- The swinging head of a mitre saw turns on this shaft, which stands out from one side of an aluminium bracket.
- Positions along the axis start at the bracket's left face, 0.
- Bracket: reamed 18 mm bore from 0 to 65. The shaft must not turn or move in it.
- Left of 0: a plastic cap with a 2.2 mm floor and a 23.4 mm hole, to be held on by the shaft. Its recess is 27 mm across and ends at -10.5.
- Head: reamed 18 mm bore from 65.5 to 112.5, swinging 43.5 degrees, greased.
- Then a 3 mm washer (bore 13), a disc spring (bore 12.2) pressed to 1 mm, and an M12 lock nut 14.4 mm high. The nut must set the spring's pressure on the head.
- Worst bending, at 65: 70 N m, from a user leaning on the edge of a table on the head.
- 4,000 a year.

Bending at the bracket's face governs. An 18 mm round has a section modulus of 572 mm³, so 70 N m gives 122 MPa. C45 steel yields above 300 MPa. Carrying the nut's 12 mm diameter right through would give 413 MPa. I turn the shaft from C45 bar and blacken it.

From the left, a 26 mm head, 4.5 mm thick, traps the cap. A 23 mm shoulder passes through the cap's hole and seats on the bracket. The next 25 mm are knurled and 18.04 mm in diameter for a press fit. The rest is 17.97 mm, which slides through the remaining bore and lets the head swing.

That diameter ends at 110.5, 2 mm short of the head's outer face. The washer therefore lands on the head and never on the shaft, and the nut alone sets the disc spring's pressure. A 9.4 mm relief gives the M12 thread a clean start under the washer. The thread ends at 133.5, past the nut. Both ends have 1.2 mm chamfers.

CAD program (FreeCAD, mm):

```python
"""Pivot shaft, along Z with its head at the low end. The bracket's left face is at z = -34.5."""

import FreeCAD as App
import Part
from FreeCAD import Vector

WEB_X = (-34.5, -26.5)
SHAFT_D = 18
HUB_X = 78

SHAFT_THREAD, SHAFT_RELIEF = (12, 1.75), (9.4, HUB_X - 2, HUB_X + 1)  # the shoulder stays short of the washer, so the lock nut sets the disc spring, and with it the friction that brakes the head's rise
CAP_FLOOR, SHAFT_SEAT = WEB_X[0] - 2.2, WEB_X[0] + 25  # the seat is knurled
start, end = CAP_FLOOR - 4.5, HUB_X + 21
edge = 1.2  # chamfers both ends

SHAFT_PROFILE = [
    (0, start),
    (26 / 2 - edge, start),
    (26 / 2, start + edge),
    (26 / 2, CAP_FLOOR),
    (23 / 2, CAP_FLOOR),
    (23 / 2, WEB_X[0]),
    ((SHAFT_D + 0.04) / 2, WEB_X[0]),
    ((SHAFT_D + 0.04) / 2, SHAFT_SEAT),
    ((SHAFT_D - 0.03) / 2, SHAFT_SEAT + 1),  # a slight step is a lead-in
    ((SHAFT_D - 0.03) / 2, SHAFT_RELIEF[1]),
    (SHAFT_RELIEF[0] / 2, SHAFT_RELIEF[1]),
    (SHAFT_RELIEF[0] / 2, SHAFT_RELIEF[2]),
    (SHAFT_THREAD[0] / 2, SHAFT_RELIEF[2]),
    (SHAFT_THREAD[0] / 2, end - edge),
    (SHAFT_THREAD[0] / 2 - edge, end),
    (0, end),
]

points = [Vector(r, 0, z) for r, z in SHAFT_PROFILE]
profile = Part.Face(Part.makePolygon(points + points[:1]))
result = profile.revolve(Vector(0, 0, 0), Vector(0, 0, 1), 360)
Part.show(result)
```
